The column of a movable palletizing robot needs a second hold above its foot plate, and the plate's bolts need a cover without gaps that catch dirt. Measured from the middle of the foot plate's top face, the steel plate reaches ±375 mm in x and ±480 mm in y, and has two windows for torch and paint, 560 mm in x by 230 mm in y, with their middles at (0, ±260); the Ø190.5 mm column rises at the centre, and bolt ends stand 3 mm proud at (±340, ±200) and (±200, ±415); two end plates, cut to suit, close the part near y = ±475. A hard stop bends the column's foot with up to 1.7 kNm, pallets and boots knock against the part, and 200 are needed a year.

The column is best held at two levels, so I make a box of this hood, its ends and the foot plate, open only at the plate's windows. The hood's top is 100 mm up. The 1.7 kNm becomes a pair of forces of 1.7 / 0.098 = 17 kN, which the hood takes in its own plane.

It is one 4.76 mm plate of S235, laser-cut and bent twice, so both long edges of the top are bends and not welds. The sides slope at 40°. At x = 340 they still leave 23 mm over the foot plate, well clear of the bolt ends.

The lower edges are cut square to the sheet. Only their inner corners touch the foot plate, and the wedge left outside takes the weld. The hood is 742 mm wide there, which leaves 4 mm of plate on each side for the bead. The column's hole is Ø193. Structural tube is held to ±1% only, so a column may measure 192.4 mm, and a hood with a close hole of Ø190.6 would not go over it. Round a centred column the gap is 2.2 mm at most, and the bead's leg must grow by the gap.

The model, in OpenSCAD:

```openscad
// Plinth hood. With its ends and the foot plate it makes a box, which holds the column at two levels.

$fn = 192;

COLUMN = 190.5;

// the plinth's bent plate, over the foot plate
HOOD_TOP = 512;
HOOD_HEIGHT = 100;
HOOD_SLOPE = 40;
HOOD_THICK = 4.76;
HOOD_BEND = 6;
HOOD_LENGTH = 950;

COLUMN_PLAY = 2.5;  // structural tube is held to ±1%, and may measure 192.4

BEND_STEPS = 16;
eps = 0.1;

function polar(radius, angle) = radius * [cos(angle), sin(angle)];

function reversed(points) = [for (i = [len(points) - 1 : -1 : 0]) points[i]];

// The inner face's edge on the foot plate; the plate's ends are cut square there.
foot = [
    HOOD_TOP / 2 - HOOD_THICK * tan(HOOD_SLOPE / 2) + (HOOD_HEIGHT - HOOD_THICK) / tan(HOOD_SLOPE),
    0
];

// Both faces of the plate bend about the same centre.
bend_centre = [
    HOOD_TOP / 2 - (HOOD_BEND + HOOD_THICK) * tan(HOOD_SLOPE / 2),
    HOOD_HEIGHT - HOOD_BEND - HOOD_THICK
];

// One side of the hood's outer face, or of what lies so far inside it, from the foot up to the top.
function hood_side(inset) = [
    foot + polar(HOOD_THICK - inset, 90 - HOOD_SLOPE),
    for (i = [0 : BEND_STEPS])
        bend_centre + polar(HOOD_BEND + HOOD_THICK - inset, 90 - HOOD_SLOPE * (1 - i / BEND_STEPS))
];

// The whole face across the plinth, from foot to foot.
function hood_face(inset) = concat(
    hood_side(inset),
    [for (p = reversed(hood_side(inset))) [-p.x, p.y]]
);

module hood_section() {
    polygon(concat(hood_face(0), reversed(hood_face(HOOD_THICK))));
}

module hood() {
    difference() {
        rotate([90, 0, 0])
            linear_extrude(height = HOOD_LENGTH, center = true)
                hood_section();

        translate([0, 0, HOOD_HEIGHT - HOOD_THICK - eps])
            cylinder(h = HOOD_THICK + 2 * eps, d = COLUMN + COLUMN_PLAY);
    }
}

hood();
```
